An upright shaft takes drive from the gear case of a robot mop down to a pinion under its chassis. z = 0 is the underside of the lower bush, up is positive.

- Two bronze bushes of 3 mm bore, at z 0 to 4 and 23 to 27.
- Gear with a 2.90 mm bore, pressed on beforehand, hub from z = 27 to 34.4.
- The shaft then goes in from above. The plastic pinion is pressed on last, from below, and sits between z = -0.3 and -4.6. Its bore will be made to suit the shaft.
- 375 rpm. Up to 80 mN m when the mop's pad is jammed, with 15.5 N sideways at z = -3.7.
- The lower end gets wet.
- 100,000 a year; assembly by hand press.

The shaft is 39 mm of drawn C10C wire, 2.98 mm in diameter so that it runs in the 3 mm bushes. It is cold formed, which wastes no metal, and nickel plated against the wet.

The pinion decides the shape. A plastic bore creeps and loses its grip on smooth steel, so its seat gets a knurl, but raised on the full diameter that knurl would not pass the bushes. The lowest 4.2 mm is therefore reduced to 2.6 mm, and a cone 0.4 mm long leads back to full diameter. The knurl rolled there in a later step, 2.7 mm over the crests from z = -4.2 to -0.6, still clears the 3 mm bores. The gear's seat, at the top, has its knurl at full diameter: 3.1 mm over the crests from z = 27.5 to 34, clear of the upper bush. Both are straight, with grooves 0.14 mm deep, 20 for the pinion and 28 for the gear; with smooth seats the shaft would lose its grip on both. The step takes off 24% of the section, which one push through a die can do.

Strength is ample. At the step the bending stress is 15.5 × 3.3 / 1.73 = 30 MPa and the shear stress 80 / 3.45 = 23 MPa. In the pinion's knurl, 2.42 mm across the grooves, they are 15.5 × 3.1 / 1.39 = 35 MPa and 80 / 2.78 = 29 MPa. Chamfers of 0.3 mm lead both ends into their bores.

CAD program (build123d, mm):

```python
"""Ring shaft, drawn upside down: z = 0 is the gear's end, and the pinion's thin end is at the top.

FLOOR_UNDER (the lower bush's underside) and RING_SHAFT_Z (the shaft's lower end) are heights above the floor that the mop stands on.
"""

from build123d import *

FLOOR_UNDER = 16
SHAFT_D = 2.98  # runs in 3 mm bushes
TENON_D = 2.6  # the end that is fitted last: with its knurl it still passes the bushes
RING_SHAFT_Z = 11.4
RING_SHAFT_LONG = 39
RING_PINION_LONG = FLOOR_UNDER - 0.3 - RING_SHAFT_Z
KNURLS = [(3.1, 28, 0.4, 6.9), (2.7, 20, RING_SHAFT_LONG - 4, RING_SHAFT_LONG - 0.4)]  # gear's and pinion's: diameter over the crests, grooves, start and end
KNURL_SIDE = 0.2  # of the square that cuts a 90 degree groove, 0.14 deep; the grooves' metal forms the crests


def section(*points):
    """An outline of (x, z) points, upright through the axis."""
    return Face(Wire.make_polygon([(x, 0, z) for x, z in points]))


def shaft_line(d, long, tenon=0, edge=0.3, both=False):
    """Half the outline of a chamfered shaft, as (r, z), with a thinner end of that length at the top or at both ends."""
    def end(tenon):
        r = (TENON_D if tenon else d) / 2
        return [(0, 0), (r - edge, 0), (r, edge), *([(r, tenon - 0.1), (d / 2, tenon + 0.3)] if tenon else [])]
    return end(tenon if both else 0) + [(r, long - z) for r, z in end(tenon)[::-1]]


def steel_shaft(*sizes, both=False):
    with BuildPart() as shaft:
        revolve(section(*shaft_line(*sizes, both=both)))
    return shaft.part


blank = steel_shaft(SHAFT_D, RING_SHAFT_LONG, RING_PINION_LONG)
with BuildPart() as ring_shaft:
    add(blank)
    # straight knurls that hold the gear and the pinion
    for crest_d, grooves, start, end in KNURLS:
        middle = (start + end) / 2
        with Locations((0, 0, middle)):
            Cylinder(crest_d / 2, end - start)
        with Locations(*[Rot(0, 0, (k + 0.5) * 360 / grooves) * Pos(crest_d / 2, 0, middle) for k in range(grooves)]):
            Box(KNURL_SIDE, KNURL_SIDE, end - start, rotation=(0, 0, 45), mode=Mode.SUBTRACT)

result = ring_shaft.part
```
